- Sheet for the core under a servo motor's magnets; the core is 90 mm long, in four equal packs.
- Datum: axis, and the middle of one pole.
- Shaft: 18.97 mm, with 3 mm keys in a single line, standing about 1.2 mm proud.
- Magnets: four to a ring, one ring on each pack, each arc spanning 75° with an inner radius of 14.05 and 2.75 thick. They are glued, and must sit at even pitch without a jig.
- Each pack's magnets stand 7.5° further round than the last, against cogging.
- All packs use the same sheet.
- 5.5 Nm peak, 6,000 rpm.
- 270,000 a year.

One sheet has to give four different angles on one line of keys, so it has four keyways. They lie at 11.25°, 93.75°, 176.25° and 258.75° from a pole's middle. Each pack uses another one, and as the poles repeat every 90°, the magnets step by 7.5°.

Bore, keyways and rim are stamped together, so they run true; the die holds the bore to 19 H6, and the packs slide on cold. The bore isn't ground afterwards: at 19 mm it has no stock for that, and grinding would smear the sheets together. M400-50A strip comes with a varnish that bonds the packs.

The rim is 28 mm across. Between the poles stand four ribs, 14° wide and 0.8 high. They leave 76° for a 75° magnet, about 0.12 mm at each side, which spaces the magnets without a jig.

Keyways are 3.04 wide and 1.4 deep, and leave about 3 mm to the rim. A pack's quarter of the peak torque is about 136 N on its key.

The part in CadQuery (millimetres):

```python
"""Rotor lamination."""

import math
import cadquery as cq

SHEET_T = 0.5
SLOTS = 12
SLOT_PITCH = 360 / SLOTS
POLES = 4
MAGNET_RINGS = 4
MAGNET_SPAN = 75
POLE_PITCH, STAGGER = 360 / POLES, SLOT_PITCH / MAGNET_RINGS  # each ring of magnets stands a quarter of a slot further round, against cogging
CORE_D = 28
CORE_BORE = 19
POLE_RIB_H, POLE_RIB_SPAN, POLE_RIB_R = 0.8, POLE_PITCH - MAGNET_SPAN - 1, 0.3  # a magnet lies between two ribs, with 0.12 at each side
KEY_W = 3
KEY_HUB_DEPTH = 1.4
KEY_PLAY = 0.04


def polar(radius, angle):
    return radius * math.cos(math.radians(angle)), radius * math.sin(math.radians(angle))


PACK_KEYWAYS = [pack * POLE_PITCH - (pack - (MAGNET_RINGS - 1) / 2) * STAGGER for pack in range(MAGNET_RINGS)]


def sector(inner, outer, span):
    """A part of a ring that lies evenly about +X."""
    return (
        cq.Workplane("XY")
        .moveTo(*polar(inner, -span / 2))
        .lineTo(*polar(outer, -span / 2))
        .threePointArc((outer, 0), polar(outer, span / 2))
        .lineTo(*polar(inner, span / 2))
        .threePointArc((inner, 0), polar(inner, -span / 2))
        .close()
        .extrude(SHEET_T)
    )


def hub_keyway(bore):
    """A keyway on +X of a bore."""
    return (
        cq.Workplane("XY")
        .box(bore / 2 + KEY_HUB_DEPTH, KEY_W + KEY_PLAY, SHEET_T, centered=(False, True, False))
        .edges("|Z").edges(">X")
        .fillet(SHEET_T / 2)
    )


def core_outline():
    """The rim of a rotor sheet: a pole's bed on +X, and a rib between each two."""
    ridge = (
        sector(CORE_D / 2 - 1, CORE_D / 2 + POLE_RIB_H, POLE_RIB_SPAN)
        .edges("|Z").edges(">X")
        .fillet(POLE_RIB_R)
    )
    outline = cq.Workplane("XY").circle(CORE_D / 2).extrude(SHEET_T)
    for pole in range(POLES):
        outline = outline.union(ridge.rotate((0, 0, 0), (0, 0, 1), (pole + 0.5) * POLE_PITCH))
    return outline


def core_hole(bore):
    keyway = hub_keyway(CORE_BORE)
    outline = cq.Workplane("XY").circle(bore / 2).extrude(SHEET_T)
    for angle in PACK_KEYWAYS:
        outline = outline.union(keyway.rotate((0, 0, 0), (0, 0, 1), angle))
    return outline


result = core_outline().cut(core_hole(CORE_BORE))
```
